- Stiffener of the folding beam in a hydraulic sheet folder. The beam is a 30 mm plate, up to 593 deep, that swings 135° about the bend line and turns up the sheet's edge.
- Datum: the bend line, with the beam hanging at rest. The plate's operator-side face is 36 in front of it; the stiffener joins that face.
- Its ends meet the inner faces of two swing arms, 3,262 apart.
- Room on the plate: from 135 below the bend line, where adjusting screws end, to 310 below, where hoist rings go.
- Cylinders turn the beam at both ends only. Sheet, weight and friction resist with 8 kNm, spread along the length, so each end passes on 4 kNm. The middle should lag by well under half a degree.
- The finished beam is stress-relieved in a furnace.
- 60 a year.

Driven from its ends, the beam twists, and the middle of a long bend comes out short. Flat plate is poor in twist, so I add a closed section: rectangular tube 200 x 100 x 6 in S355, sawn to 3,262 and welded to plate and arms.

Its torsion constant is 4 × (194 × 94)² × 6 / 576 = 14 million mm⁴; the plate has 593 × 30³ / 3 = 5 million. Alone, the tube would let the middle lag by 4 kNm × 1631 / (2 × 80,000 × 14 million) = 0.003 rad, or 0.17°. The plate's share lowers that.

The long side stands out from the plate. That way round, the tube is three times as stiff against bowing when the beam lies level at 90° of fold. Its middle is 235 below the bend line, clear of screws and hoist rings.

The arms close both ends, so a 12 mm hole in the underside lets hot air out in the furnace.

The part in build123d (millimetres):

```python
"""Folding tube.

The origin is the tube's middle, 136 in front of the bend line and 235 below it.
x runs along the beam, y out from the plate toward the operator, and z up, with the beam hanging at rest.
"""

from build123d import *

VENT = 12  # in every closed weldment, for the stress-relief furnace
CYLINDER_X = 1690  # plane of both cylinders of an end
FOLD_TUBE = (200, 100, 6)
ARM_T, ARM_OFFSET = 30, 44  # each side of the cylinders' plane
FOLD_HALF = CYLINDER_X - ARM_OFFSET - ARM_T / 2
Z = Vector(0, 0, 1)
LOW = (Align.CENTER, Align.CENTER, Align.MIN)


def facing(point, way, across=None):
    """The place at a point whose z runs along way and whose x runs along across."""
    return Location(Plane(origin=point, z_dir=way, x_dir=across))


def boss(points, way, d, length, mode=Mode.ADD):
    """Cylinders that start at the points and run along way."""
    with Locations(*[facing(p, way) for p in points]):
        Cylinder(d / 2, length, align=LOW, mode=mode)


def drill(points, way, d, depth):
    boss(points, way, d, depth, Mode.SUBTRACT)


def hollow(width, height, wall):
    """Section of a cold-formed tube, EN 10219."""
    with BuildSketch() as shape:
        RectangleRounded(width, height, 2 * wall)
        RectangleRounded(width - 2 * wall, height - 2 * wall, wall, mode=Mode.SUBTRACT)
    return shape.sketch


with BuildPart() as tube:
    extrude(Plane.YZ * hollow(*FOLD_TUBE), FOLD_HALF, both=True)
    drill([(0, 0, -FOLD_TUBE[1] / 2)], Z, VENT, FOLD_TUBE[2])

result = tube.part
```
